Inside an easel's hood, one piece must carry the rear leg's pivot and locate the two front legs. Measure from midway between the front-leg pivots, at the legs' mid-depth.

The hood's inner faces are 13 mm ahead and 25 mm behind. Inside, it is at least 47 mm wide each side of the middle up to 10 mm above the datum, and it is open below.

The front legs are 25 mm square, on 5 mm rivets running front to back, 32 mm each side. When they open, their inner top corners come within 17 mm of the middle. They need about 0.5 mm of play behind them.

The rear leg, also 25 mm square, turns on a crosswise 5 mm rivet 5 mm behind and 2 mm below the datum. It ends 8 mm above that rivet and swings back to 40°. Its pivot takes 70 N front to back. Volume: 30,000 a year.

A hat section does both jobs in one strip: two ears for the rear leg, and two brims behind the front legs. It is pressed from 2 mm DC01, tumbled and powder coated.

The ears are 26 mm apart inside, which gives the leg 0.5 mm on each side. Their outer faces are 15 mm from the middle, 2 mm short of the front legs' corners. The crown that joins them lies at the front. The rear leg's top corner sweeps a 14.8 mm radius and passes the crown with about 0.7 mm to spare before coating.

The brims' front faces are 13 mm behind the datum, 0.5 mm from the front legs. Their ends turn back and rest on the hood's rear wall, so the rivets can draw up against something solid.

Four bends lie between the two front rivet holes and add up their scatter. Those holes are therefore slots, 6.5 mm wide and 5.3 mm high.

CAD program (CadQuery, mm):

```python
"""Hinge bracket. A hat: the rear leg turns between its ears, the front legs ahead of its brims; its tips rest on the hood's back."""

import cadquery as cq

TUBE = 25
LEG_X = 32  # front rivets, each side of the middle
REAR_Y = 5
REAR_Z = -2
PIVOT_HOLE = 5.3
PLAY = 0.5  # beside each face that turns freely
BRACKET_T, BRACKET_R, BRACKET_W, BRACKET_H = 2, 1, 86, 20
BRACKET_IN = TUBE / 2 + PLAY
BRACKET_FRONT, BRACKET_BACK = -TUBE / 2, 25
BRIM_SLOT = 6.5  # takes up the scatter of the bends


def corners(*points):
    """Picks the upright edges at these points, on both sides of the middle."""
    return lambda e: (round(abs(e.Center().x), 4), round(e.Center().y, 4)) in points


# the two faces of the strip, right of the middle
front = [(BRACKET_IN + BRACKET_T, BRACKET_FRONT), (BRACKET_IN + BRACKET_T, BRACKET_IN),
         (BRACKET_W / 2, BRACKET_IN), (BRACKET_W / 2, BRACKET_BACK)]
back = [(BRACKET_IN, BRACKET_FRONT + BRACKET_T), (BRACKET_IN, BRACKET_IN + BRACKET_T),
        (BRACKET_W / 2 - BRACKET_T, BRACKET_IN + BRACKET_T), (BRACKET_W / 2 - BRACKET_T, BRACKET_BACK)]
side = front + back[::-1]

bracket = (
    cq.Workplane("XY")
    .polyline(side + [(-x, y) for x, y in reversed(side)])
    .close()
    .extrude(BRACKET_H / 2, both=True)
)
# bends: inside, then outside
bracket = bracket.edges("|Z").filter(corners(back[0], front[1], back[2])).fillet(BRACKET_R)
bracket = bracket.edges("|Z").filter(corners(front[0], back[1], front[2])).fillet(BRACKET_R + BRACKET_T)
# rounded tips
bracket = bracket.faces(">Y").edges("|X").fillet(BRACKET_T)

brim_slots = (
    cq.Workplane("XZ")
    .rarray(2 * LEG_X, 1, 2, 1)
    .slot2D(BRIM_SLOT, PIVOT_HOLE)
    .extrude(-BRACKET_BACK)
)
rear_pivot = (
    cq.Workplane("YZ")
    .center(REAR_Y, REAR_Z)
    .circle(PIVOT_HOLE / 2)
    .extrude(BRACKET_IN + BRACKET_T, both=True)
)

result = bracket.cut(brim_slots).cut(rear_pivot)
```
